Case of a 25 mm thick pick-and-place actuator, 600 a year, IP40, whose bumpers strike both ends with up to about 600 N. As (y, z) from shaft axis and bottom face, it holds a 7 mm rail (six M2, 21, 12 to 87), magnet track (five M2.5, 68.5, 27 to 91; 2 mm dowels at z 35, 83), read head (M2.5, −11.5, 31 and 69), spring anchor (M2, 21, 138.5 or 145; a screw shuts the free hole), stop post (M3, 21, 116), cable post (M2, 49, 113 and 118.5) and board (M2.5, 55, 127.5). A motor 20 mm wide slides inside and its 14 mm quill leaves below; on top sit an M5 air fitting at y 0, feeding a 3 mm pipe at z 158, and a plug at y 26.5 with screws 33.3 apart; the machine's wall at y 76 has M4 threads 17 apart at z 3.5 and 171, with 3 mm dowels between.

Nearly everything inside fixes to one wall, so I mill the case from 6061 plate as a tray open on the opposite side. Rail, track and read head then share one floor, cut in one set-up. That floor is 4 mm thick, which gives M2 screws 3.5 mm of thread; where the motor, leads and the connector need room it thins to 2 mm. A 1 mm shoulder beside the rail sets it straight.

Pocket corners have a 3.5 mm radius, for a stout cutter. The bumpers strike the case itself: a sill 6 mm up at the bottom, and a 10 mm boss at the top that also holds the air port. Two ears 5 mm thick carry the M4 and dowel holes. Two round dowel holes, 167.5 mm apart and with under 0.01 mm of play, would keep the case off its dowels at a spacing error of a few hundredths, so the upper one is a slot, 3 mm H7 wide and 4 mm long in z. The lower one lies behind a notch 21 mm deep, where the screws go in without widening the case. A 1.5 mm recess lets the cover lie flush. The anodised skin is left off under the connector's posts, to earth the cable's shield.

CAD program (build123d, mm):

```python
"""Case."""

import math
from build123d import *

PITCH = {1.6: 0.35, 2: 0.4, 2.5: 0.45, 3: 0.5, 5: 0.8}
CLEAR = {1.6: 1.8, 2: 2.4, 2.5: 2.9, 3: 3.4}
LEAD = 0.3  # lead-in chamfers
HALF = 12.5
HEIGHT = 165
NOSE_Y, CREASE_Y, REAR_Y = -22, -15.5, 76
BEVEL_Y, BEVEL_Z = -12.5, 37
FLAT_Y, FLAT_Z = -17.5, (93, 131)
EAR_Y, EAR_TOP = 71, 175
NOTCH_Y, NOTCH_Z = 50, 7.5
EAR_HOLE_Z, EAR_BOLT_X = (3.5, 171), 8.5
EAR_BOLT_D, EAR_DOWEL_D = 4.5, 3  # ISO 273 for M4, and H7 for an ISO 8734 dowel
EAR_SLOT_L = 4  # the upper dowel's hole is a slot along z, H7 in width only, so that the dowels' spacing is free
RAIL_Y, RAIL_PITCH = 21, 15
TRACK_Y, TRACK_Z, POLE = 68.5, 59, 16
HEAD_Y = -11.5
RAIL_HOLES = [(RAIL_Y, 12 + k * RAIL_PITCH) for k in range(6)]
TRACK_HOLES = [(TRACK_Y, TRACK_Z + k * POLE) for k in range(-2, 3)]
HEAD_BLOCK_HOLES = [(HEAD_Y, 31), (HEAD_Y, 69)]
ANCHOR_HOLES = [(RAIL_Y, 138.5), (RAIL_Y, 145)]
POST_HOLES = [(49, 113), (49, 118.5)]
BOARD_HOLE = (55, 127.5)
STOP_AT, STOP_BORE_D, STOP_BORE_DEPTH = (RAIL_Y, 116), 7, 3.2
SHEET = 1.5
LEDGE_X, PAD_X, FLOOR_X, DEEP_X = SHEET - HALF, 7.5, 8.5, 10.5
ROOM_R = 3.5
SILL_Z, CEILING_Z, PORT_BOSS_Z = 6, 159, 155
SOCKET_RELIEF = (4.5, 11.6, 148.5, 159.3)
SCALE_RELIEF = (-9.8, 7.9, 4.5, 14)  # a dip in the sill, which clears the glass scale on the sliding motor when the lower bumper is fully squeezed
ROOMS = [(-9, 34, SILL_Z, 40), SCALE_RELIEF, (-14, 40, 24, PORT_BOSS_Z), (4.5, 66.5, 100, CEILING_Z), (20, 66.5, 9.2, 110),
         (55, 72.5, 18, 100), (55, 72.5, 108, 156), SOCKET_RELIEF]
DEEP_ROOMS = [(-9.5, 11.5, 52, PORT_BOSS_Z), (-14, 11.5, 75, PORT_BOSS_Z), (4.5, 17, 141, PORT_BOSS_Z), (4.5, 47, 148.5, CEILING_Z), SOCKET_RELIEF]
SHOULDER_Y, SHOULDER_Z = 12.5, (14, 90)
STOP_PAD_D, BOARD_PAD_D = 7, 6
QUILL_SLOT = 15.4
RIM = 1.5
FRONT_RIM = 0.8
COVER_KINK = (-11.3, 13)
COVER_HOLES = [(-11.3, 19), (-10, 159.5), (70.5, 159.5), (70.5, 104), (70.5, 14), (42, 5)]
COVER_THREAD = 4.5
EXIT_X = 11
EXIT_Y = (-11, 14.5)
EXIT_R = 2.5
EXIT_HOLES = [(7.6, -7.6), (7.6, 11), (-7.4, 11)]
PLUG_Y, PLUG_SCREWS = 26.5, 33.3
D_MATED = 6.7
D_SLOT, D_SLOT_R = (10.4, 27.6), 2.6
PLUG_HOLES = [(0, -PLUG_SCREWS / 2), (0, PLUG_SCREWS / 2)]
PLUG_Z = CEILING_Z + D_MATED
JACK_H = 5
JACK_BORE_D = 6.6
JACK_Z = PLUG_Z - JACK_H
FITTING_STUD = 4
PORT_DEPTH = 8.8
RAIL_W = 7
DOWEL_HOLE = (2.1, 2.5)
DOWEL_Z = (-1.5 * POLE, 1.5 * POLE)
DOWEL_HOLES = [(TRACK_Y, TRACK_Z + z) for z in DOWEL_Z]
SWIVEL_HEAD = (-5.6, 7.5)
PIPE_ANGLE = 70
PIPE_SEAT_D = 3.05
PIPE_SEAT_L = 5
PIPE_SPOT_D = 8
PIPE_Z, PIPE_DROOP = (145.2, 158), 20  # the height of a second pipe, not used here, and of the one at the port, which slopes down
UP = (Align.CENTER, Align.CENTER, Align.MIN)
DOWN = (Align.CENTER, Align.CENTER, Align.MAX)


def side(x, out=1):
    """A plane across the thickness at x, whose own x is the product's y; it looks toward +x, or toward -x."""
    return Plane((x, 0, 0), x_dir=(0, 1, 0), z_dir=(out, 0, 0))


def on_side(x, spots, out):
    """Places at (y, z) spots on the plane at x, looking toward +x or -x."""
    return [Plane((x, y, z), x_dir=(0, 1, 0), z_dir=(out, 0, 0)).location for y, z in spots]


def on_level(z, spots, out=1):
    """Places at (x, y) spots on the level z, looking up or down."""
    return [Plane((x, y, z), x_dir=(1, 0, 0), z_dir=(0, 0, out)).location for x, y in spots]


def on_front(y, spots, out):
    """Places at (x, z) spots on the plane at y, looking to the rear or to the nose."""
    return [Plane((x, y, z), x_dir=(1, 0, 0), z_dir=(0, out, 0)).location for x, z in spots]


def bore(d, depth):
    Cylinder(d / 2, depth, align=DOWN, mode=Mode.SUBTRACT)


def mouth(d):
    """The lead-in of a bore."""
    Cone(d / 2, d / 2 + LEAD, LEAD, align=DOWN, mode=Mode.SUBTRACT)


def blind_thread(d, depth):
    bore(d, depth)
    bore(d - PITCH[d], depth + 3 * PITCH[d])


def brick(x, y, z, mode=Mode.ADD):
    """A box between two values of x, of y and of z."""
    with Locations((x[0], y[0], z[0])):
        Box(x[1] - x[0], y[1] - y[0], z[1] - z[0], align=Align.MIN, mode=mode)


def rooms(x, spans, radius=ROOM_R):
    """The outline of milled pockets on the plane at x."""
    with BuildSketch(side(x)) as outline:
        for y0, y1, z0, z1 in spans:
            with Locations(((y0 + y1) / 2, (z0 + z1) / 2)):
                RectangleRounded(y1 - y0, z1 - z0, radius)
    return outline.sketch


PORT_PIPE = Location((0, 0, PIPE_Z[1]), (-PIPE_DROOP, 0, 0))
PIPE_WAY = Vector(-math.sin(math.radians(PIPE_ANGLE)), math.cos(math.radians(PIPE_ANGLE)))
PORT_MOUTH = PORT_PIPE * Plane(PIPE_WAY * -SWIVEL_HEAD[0], z_dir=PIPE_WAY).location


def cover_outline(x, gap, bottom):
    front, rear, top = CREASE_Y + FRONT_RIM + gap, REAR_Y - RIM - gap, HEIGHT - RIM - gap
    step_y, step_z = NOTCH_Y - gap + (ROOM_R if bottom < 0 else 0), NOTCH_Z + RIM + gap
    lean = (COVER_KINK[0] - CREASE_Y - FRONT_RIM) / COVER_KINK[1]
    with BuildSketch(side(x)) as outline:
        Polygon((COVER_KINK[0] + gap - lean * bottom, bottom), (step_y, bottom), (step_y, step_z), (rear, step_z), (rear, top), (front, top), (front, COVER_KINK[1]), align=None)
        fillet([v for v in outline.vertices() if v.Y > NOTCH_Z and abs(v.X - step_y) > 1], ROOM_R - gap)
    return outline.sketch


def exit_outline(gap, open_x):
    with BuildSketch() as outline:
        with Locations((open_x, EXIT_Y[0] + gap)):
            Rectangle(EXIT_X - gap - open_x, EXIT_Y[1] - EXIT_Y[0] - 2 * gap, align=Align.MIN)
        fillet(outline.vertices().group_by(Axis.X)[-1], EXIT_R - gap)
    return outline.sketch


ramp = FLAT_Y - NOSE_Y + 1
with BuildPart() as case:
    with BuildSketch():
        with BuildLine():
            Polyline((-HALF, CREASE_Y), (-HALF, REAR_Y), (HALF, REAR_Y), (HALF, CREASE_Y))
            ThreePointArc((HALF, CREASE_Y), (0, NOSE_Y), (-HALF, CREASE_Y))
        make_face()
    extrude(amount=HEIGHT)
    brick((-HALF, HALF), (EAR_Y, REAR_Y), (HEIGHT, EAR_TOP))
    brick((-HALF, HALF), (NOTCH_Y, EAR_Y), (0, NOTCH_Z), Mode.SUBTRACT)
    with BuildSketch(Plane.YZ):  # bevel under the nose, flat for the name plate
        Polygon((2 * NOSE_Y - BEVEL_Y, 0), (BEVEL_Y, 0), (2 * NOSE_Y - BEVEL_Y, 2 * BEVEL_Z), align=None)
        Polygon((FLAT_Y - ramp, FLAT_Z[0] - ramp), (FLAT_Y, FLAT_Z[0]), (FLAT_Y, FLAT_Z[1]), (FLAT_Y - ramp, FLAT_Z[1] + ramp), align=None)
    extrude(amount=HALF, both=True, mode=Mode.SUBTRACT)
    with Locations(*on_front(REAR_Y, [(x, z) for x in (-EAR_BOLT_X, EAR_BOLT_X) for z in EAR_HOLE_Z], 1)):
        bore(EAR_BOLT_D, REAR_Y - EAR_Y)
    with Locations(*on_front(REAR_Y, [(0, EAR_HOLE_Z[0])], 1)):
        bore(EAR_DOWEL_D, REAR_Y - EAR_Y)
        mouth(EAR_DOWEL_D)
    with BuildSketch(Plane.XZ.offset(-REAR_Y)):  # the upper dowel's slot, and its lead-in
        with Locations((0, EAR_HOLE_Z[1])):
            SlotOverall(EAR_SLOT_L, EAR_DOWEL_D, rotation=90)
    extrude(amount=REAR_Y - EAR_Y, mode=Mode.SUBTRACT)
    chamfer([e for e in case.edges() if (e.center() - Vector(0, REAR_Y, EAR_HOLE_Z[1])).length < EAR_SLOT_L / 2 + LEAD], LEAD)

    # cover recess, pocket, rail shoulder and pads
    extrude(cover_outline(-HALF, 0, -ROOM_R), SHEET, dir=(1, 0, 0), mode=Mode.SUBTRACT)
    extrude(rooms(LEDGE_X, ROOMS), FLOOR_X - LEDGE_X, dir=(1, 0, 0), mode=Mode.SUBTRACT)
    extrude(rooms(FLOOR_X, DEEP_ROOMS), DEEP_X - FLOOR_X, dir=(1, 0, 0), mode=Mode.SUBTRACT)
    brick((PAD_X, FLOOR_X), (SHOULDER_Y, RAIL_Y - RAIL_W / 2), SHOULDER_Z)
    for spot, d in ((STOP_AT, STOP_PAD_D), (BOARD_HOLE, BOARD_PAD_D)):
        with Locations(*on_side(PAD_X, [spot], 1)):
            Cylinder(d / 2, FLOOR_X - PAD_X, align=UP)
    with Locations(*on_side(LEDGE_X, COVER_HOLES, -1)):
        blind_thread(2, COVER_THREAD)
    with Locations(*on_side(FLOOR_X, DOWEL_HOLES, -1)):
        bore(*DOWEL_HOLE)

    # the drilled face
    with Locations(*on_side(HALF, RAIL_HOLES + ANCHOR_HOLES + POST_HOLES, 1)):
        bore(2, HALF - PAD_X)
    with Locations(*on_side(HALF, TRACK_HOLES + HEAD_BLOCK_HOLES + [BOARD_HOLE], 1)):
        bore(2.5, HALF - PAD_X)
    with Locations(*on_side(HALF, [STOP_AT], 1)):
        bore(STOP_BORE_D, STOP_BORE_DEPTH)
        bore(CLEAR[3], HALF - PAD_X)

    # the quill's slot and the exit plate's seat
    with BuildSketch():
        with Locations((-HALF / 2, 0)):
            SlotCenterToCenter(HALF, QUILL_SLOT)
    extrude(amount=SILL_Z + ROOM_R, mode=Mode.SUBTRACT)
    extrude(exit_outline(0, -HALF), SHEET, mode=Mode.SUBTRACT)
    with Locations(*on_level(SHEET, EXIT_HOLES, -1)):
        bore(2, SILL_Z - SHEET + LEAD)

    # air port with the seat of its pipe, and the opening for the connector
    with Locations((0, 0, HEIGHT)):
        bore(5, FITTING_STUD + LEAD)
        bore(5 - PITCH[5], PORT_DEPTH)
    with Locations(PORT_MOUTH):
        Cylinder(PIPE_SPOT_D / 2, HALF, align=UP, mode=Mode.SUBTRACT)
        bore(PIPE_SEAT_D, PIPE_SEAT_L)
    with BuildSketch(Plane.XY.offset(CEILING_Z)):
        with Locations((0, PLUG_Y)):
            RectangleRounded(*D_SLOT, D_SLOT_R)
            with Locations(*PLUG_HOLES):
                Circle(CLEAR[3] / 2)
    extrude(amount=HEIGHT - CEILING_Z, mode=Mode.SUBTRACT)
    with Locations((0, PLUG_Y, HEIGHT)), Locations(*PLUG_HOLES):
        bore(JACK_BORE_D, HEIGHT - JACK_Z)

result = case.part
```
